A robot hand with three fingers, two against a thumb, closes round cups and cans of up to 4.5 kg, and this part holds the fingers on the hand's hollow shell. The shell's mouth is a rounded outline 96 mm wide and 108 mm deep, with corners of 45 mm radius, a 2.5 mm wall and 76 mm of room below; it has bosses for 2.9 mm tapping screws at (−36, −14), (36, −14) and (0, 48) from its middle. Each finger turns on a servo of 25 × 30 × 45 mm, with its axis 35 mm above the foot and along the 30 mm side. The foot has two M3 threads 14 mm apart along the 25 mm side, and a 2.8 mm lead that leaves 10 mm off centre along the 30 mm side and is spliced to the hand's cable in the shell. A finger's fork is 43 mm wide over its cheeks, with screw heads 1.65 mm high on both, and its tip pad lies 23.5 mm inward of the axis. Ten are needed a year.

The fingers' forks set the layout. The two fingers stand 47 mm apart, which leaves 4 mm between their cheeks and 0.7 mm between the screw heads. The thumb's axis lies 46 mm from theirs. The pads reach 23.5 mm inward on each side, 47 mm together, so with all three upright the thumb's pad already reaches 1 mm in between the two fingers.

Each servo sits 20 mm deep in a pocket with 0.2 mm of play. The pocket's walls take the finger's side loads, and two M3 screws through its 4 mm floor only hold the servo down. A hole in the floor lets the lead into the shell.

Pockets, floors and a 5 mm cover plate in one piece suit powder printing in PA12, which needs no mould for ten a year. The plate follows the shell's outline, and three tapping screws hold it. A pad 18 mm high stands between fingers and thumb, where small things could otherwise slip in between the servos. The palm is painted.

CAD program (CadQuery, mm):

```python
"""Hand palm. The shell's mouth lies at z = 82, its middle at x = y = 0, and the fingers point up."""

import cadquery as cq

CLEARANCE = {2: 2.4, 2.9: 3.3, 3: 3.4, 4: 4.5, 4.2: 4.6, 5: 5.5, 6: 6.6, 8: 8.5}
SERVO = (25, 30, 45)
SEAT_WALL = 2.5
SEAT_DEPTH = 20
SEAT_FLOOR = 4
SHELL_ROWS = [(0, 64, 64), (8, 78, 84), (22, 92, 104), (42, 99, 112), (64, 99, 111), (82, 96, 108)]  # the left hand: height, width, depth
PALM_T = 5
PALM_SCREWS = ((-36, -14), (36, -14), (0, 48))
LEFT_SEATS = [(-23.5, 15, 90), (23.5, 15, 90), (0, -31, 270)]  # each servo's place, and the way its finger's back looks
SERVO_LEAD = -10


def both(v):
    return (-v, v)


SERVO_THREADS = [(x, 0) for x in both(7)]


def seat_block(grow, z0, z1):
    """A servo's outline, grown on every side, from z0 to z1."""
    w, d, _ = SERVO
    return (
        cq.Workplane("XY", origin=(0, 0, z0))
        .rect(w + 2 * grow, d + 2 * grow)
        .extrude(z1 - z0)
        .edges("|Z")
        .fillet(1.5 * grow)
    )


def servo_seats(body, seats, z):
    """Adds a pocket for each servo, its floor at z."""
    wall = seat_block(SEAT_WALL, -SEAT_FLOOR, SEAT_DEPTH)
    screws = cq.Workplane("XY").pushPoints(SERVO_THREADS).circle(CLEARANCE[3] / 2).extrude(-SEAT_FLOOR - 0.5)
    lead = cq.Workplane("XY").center(0, SERVO_LEAD).circle(3.5 / 2).extrude(-SEAT_FLOOR - 3)
    pocket = seat_block(0.2, 0, SEAT_DEPTH).union(screws).union(lead)
    for x, y, turn in seats:
        body = body.union(wall.rotate((0, 0, 0), (0, 0, 1), turn).translate((x, y, z)))
        body = body.cut(pocket.rotate((0, 0, 0), (0, 0, 1), turn).translate((x, y, z)))
    return body


top, w, d = SHELL_ROWS[-1]
palm = (
    cq.Workplane("XY", origin=(0, 0, top))
    .rect(w, d)
    .extrude(PALM_T)
    .edges("|Z")
    .fillet(0.47 * w)
    .faces(">Z")
    .edges()
    .chamfer(2)
)
block = (
    cq.Workplane("XY", origin=(0, (LEFT_SEATS[0][1] + LEFT_SEATS[2][1]) / 2, top + PALM_T))
    .placeSketch(cq.Sketch().rect(60, 19).vertices().fillet(7))
    .extrude(18, taper=10)
)
palm = servo_seats(palm.union(block), LEFT_SEATS, top + PALM_T - SEAT_DEPTH)
palm = palm.cut(
    cq.Workplane("XY", origin=(0, 0, top + PALM_T))
    .pushPoints(PALM_SCREWS)
    .circle(CLEARANCE[2.9] / 2)
    .extrude(-PALM_T - 0.5)
)

result = palm
```
